Subject: horizontal beam for the printhead of a desktop 3D printer, 300,000 a year.

The beam is held at its right end only. The head weighs 0.45 kg, accelerates at 10 m/s2 and travels out to y −102.5. Axes in mm from the beam's centre line: x forward, y right, z up.

- Carriage: flat face at x −10, y 101 to 146, M4 threads at y 107 and 130, z 0; a ledge supports the beam at z −13.
- Guide rail: 12 wide, on the front at x 10, y −130 to 127.5, M3 screws every 25 from y 117.5 down. A rail stop takes an M3 at y 136.8.
- Belt: 6 wide, centred on x 0. Its upper run at z 10.6 must be reachable from above; the lower returns at z −2.
- Idler: 15 diameter, 9 wide, on a 4 mm axle at y −141, z 4.5.
- End cap: M3 from below at x −5.4, y −137.5.
- Shipping lock: two 2.5 pins from above at x ±7.25, y 104.

The head's parts pass 1.2 above z 13, except its two belt clamps: 8.4 wide about x 0, they grip the upper run and reach down to z 8, and need the same 1.2 below them. Sag under the head should stay below 0.05 mm.

Almost everything here runs lengthwise, so an extruded 6063-T6 profile suits it: 20 x 26 mm, sawn to 295.5 mm, drilled and anodised.

A groove 9 mm wide on top, with its floor at z 6.8, takes the upper belt run and the head's belt clamps, and a closed room below hides the return. What is left has I = 20,000 mm4. With 4.5 N at 203 mm beyond the carriage, the beam sags 4.5 x 203³ / (3 x 70,000 x 20,000) = 0.01 mm, even without the steel rail's help.

The front wall is 4.5 mm thick, because the rail's M3 threads are cut in it; the back wall needs only 3 mm. The two M4 screws pass through 8 mm holes in the front and clamp the back wall from inside. They go in before the rail, which covers the inner one.

At the tip, the groove's floor is cut away so that the idler slides in from the end, between both belt levels. Its axle is pressed into reamed holes in front and back walls. The cut is 9.2 mm wide over its whole depth, from the tip to y −132: at the groove's own 9 mm, the same as the idler, there would be no play to slide it in.

CAD program (build123d, mm):

```python
"""Beam."""

import math
from collections import namedtuple
from build123d import *

PITCH = {2: 0.4, 2.5: 0.45, 3: 0.5, 4: 0.7, 6: 1}
CLEAR = {2: 2.4, 2.5: 2.9, 3: 3.4, 4: 4.5}
REAMED_FIT = 0.02
LEAD_IN = 0.3
AXLE_D = 4
BEAM_W = 20
BEAM_H = 26
BEAM_Y = (-149.5, 146)
GROOVE_W, GROOVE_Z, BEAM_SCREWS, LOCK_HOLE_Y = 9, 6.8, (107, 130), 104
X_RAIL_HOLES = [117.5 - 25 * k for k in range(10)]
X_STOP_SCREW = 136.8
X_BELT_Z = 4.5
X_IDLER_Y = -141
TIP_SCREW = (-5.4, -137.5)
UP = (0, 0, 1)
DOWN = (0, 0, -1)
FRONT = (1, 0, 0)
BACK = (-1, 0, 0)
RIGHT = (0, 1, 0)
Disc = namedtuple("Disc", "u v d")
Drilled = namedtuple("Drilled", "at way d depth tap blind sink", defaults=(False, False, 0))
SKETCH_AXES = {"x": (RIGHT, UP, FRONT), "y": (FRONT, UP, RIGHT), "z": (FRONT, RIGHT, UP)}


def rect(u0, u1, v0, v1, r=0):
    """A rectangle between two pairs of edges, as corners (u, v, radius)."""
    return [(u0, v0, r), (u1, v0, r), (u1, v1, r), (u0, v1, r)]


def sketch(outline, flip=1):
    """A disc, or a polygon whose corners (u, v) or (u, v, radius) are rounded."""
    with BuildSketch() as drawn:
        if isinstance(outline, Disc):
            with Locations((outline.u, flip * outline.v)):
                Circle(outline.d / 2)
        else:
            corners = [(Vector(c[0], flip * c[1]), c[2] if len(c) > 2 else 0) for c in outline]
            if sum(a.cross(b).Z for (a, _), (b, _) in zip(corners, corners[1:] + corners[:1])) < 0:
                corners.reverse()
            turns = []
            for k, (corner, r) in enumerate(corners):
                a, b = ((corners[(k + step) % len(corners)][0] - corner).normalized() for step in (-1, 1))
                half = math.radians(a.get_angle(b)) / 2
                turns.append((corner + a * (r / math.tan(half)), corner + (a + b).normalized() * (r / math.sin(half) - r), corner + b * (r / math.tan(half)), r))
            with BuildLine():
                for (start, middle, end, r), following in zip(turns, turns[1:] + turns[:1]):
                    if r:
                        ThreePointArc(start, middle, end)
                    if (following[0] - end).length > 1e-6:
                        Line(end, following[0])
            make_face()
    return drawn.face() if drawn.face().normal_at().Z > 0 else -drawn.face()


def prism(axis, start, end, outline, draft=0, edge=0, to=None):
    """An outline, in the two other coordinates, extruded from start to end; it narrows by the draft, or to a second outline, and its end is rounded by edge."""
    u, v, normal = map(Vector, SKETCH_AXES[axis])
    plane = Plane(normal * start, x_dir=u, z_dir=normal * math.copysign(1, end - start))
    flip, length = round(plane.y_dir.dot(v)), abs(end - start)
    with BuildPart() as tool:
        if to:
            loft([sketch(outline, flip), Pos(0, 0, length) * sketch(to, flip)], ruled=True)
        else:
            extrude(sketch(outline, flip), length, dir=UP, taper=draft)
        if edge:
            fillet(tool.faces().sort_by(Axis.Z)[-1].edges(), edge)
    return plane * tool.solid()


def pocket(axis, start, end, *outlines, draft=0, edge=0, to=None):
    """A pocket or hole that is open at start."""
    add([prism(axis, start, end, outline, draft, edge, to) for outline in outlines], mode=Mode.SUBTRACT)


def turned(profile, plane=Plane.XY, mode=Mode.ADD):
    """A profile of (radius, height), revolved about the plane's normal."""
    with BuildPart() as tool:
        revolve(Plane.XZ * sketch(profile), Axis.Z)
    add(plane * tool.solid(), mode=mode)


def drill_depth(hole):
    return hole.depth + (3 * PITCH[hole.d] if hole.tap and hole.blind else 0)


def drill(holes):
    """Drilled holes; a tapped one has the thread's major diameter, a blind one ends in the drill's point."""
    for hole in holes:
        r, core = hole.d / 2, (hole.d - PITCH[hole.d] if hole.tap else hole.d) / 2
        mouth = [(0, 0), (hole.sink / 2, 0), (r, hole.sink / 2 - r)] if hole.sink else [(0, 0), (r, 0)]
        run_out = [(core, hole.depth), (core, drill_depth(hole))] if hole.tap else []
        end = [*run_out, (0, drill_depth(hole) + 0.6 * core)] if hole.blind else [(0, hole.depth)]
        turned(mouth + [(r, hole.depth)] + end, Plane(hole.at, z_dir=hole.way), Mode.SUBTRACT)


def reamed(at, way, d, depth, blind=False):
    return Drilled(at, way, round(d, 2), depth, blind=blind, sink=round(d + 2 * LEAD_IN, 1))


BEAM_BACK = -BEAM_W / 2
BEAM_ROOM, IDLER_NOTCH = (-7, 5.5, -9, GROOVE_Z - 2), X_IDLER_Y + 9
NOTCH_W = 9.2  # the idler is 9 wide, and needs play to slide in
BEAM_HOLES = [
    *(Drilled((BEAM_W / 2, y, 0), BACK, 3, BEAM_W / 2 - BEAM_ROOM[1], True) for y in X_RAIL_HOLES + [X_STOP_SCREW]),
    *(Drilled((BEAM_W / 2, y, 0), BACK, 8, BEAM_W / 2 - BEAM_ROOM[1]) for y in BEAM_SCREWS),
    *(Drilled((BEAM_BACK, y, 0), FRONT, CLEAR[4], BEAM_ROOM[0] - BEAM_BACK) for y in BEAM_SCREWS),
    Drilled((*TIP_SCREW, -BEAM_H / 2), UP, 3, BEAM_ROOM[2] + BEAM_H / 2, True)]
BEAM_AXLE = reamed((BEAM_W / 2, X_IDLER_Y, X_BELT_Z), BACK, AXLE_D - REAMED_FIT, BEAM_W)
LOCK_HOLES = [Drilled((side * (BEAM_W + GROOVE_W) / 4, LOCK_HOLE_Y, BEAM_H / 2), DOWN, 2.5, 4, blind=True) for side in (-1, 1)]  # for the shipping lock


def beam_section():
    """A groove on top for the belt's upper run, and a room for its return."""
    w, h, g = BEAM_W / 2, BEAM_H / 2, GROOVE_W / 2
    with BuildSketch() as section:
        add(sketch([(-w, -h, 0.8), (w, -h, 0.8), (w, h, 0.8), (g, h, 0.5), (g, GROOVE_Z, 0.4), (-g, GROOVE_Z, 0.4), (-g, h, 0.5), (-w, h, 0.8)]))
        add(sketch(rect(*BEAM_ROOM, 0.5)), mode=Mode.SUBTRACT)
    return section.face()


with BuildPart() as beam:
    extrude(Plane.XZ.offset(-BEAM_Y[0]) * beam_section(), BEAM_Y[1] - BEAM_Y[0], dir=RIGHT)
    pocket("z", BEAM_H / 2, BEAM_ROOM[3] - 0.5, rect(-NOTCH_W / 2, NOTCH_W / 2, BEAM_Y[0] - 4, IDLER_NOTCH, 2))
    drill(BEAM_HOLES + LOCK_HOLES + [BEAM_AXLE])

result = beam.part
```
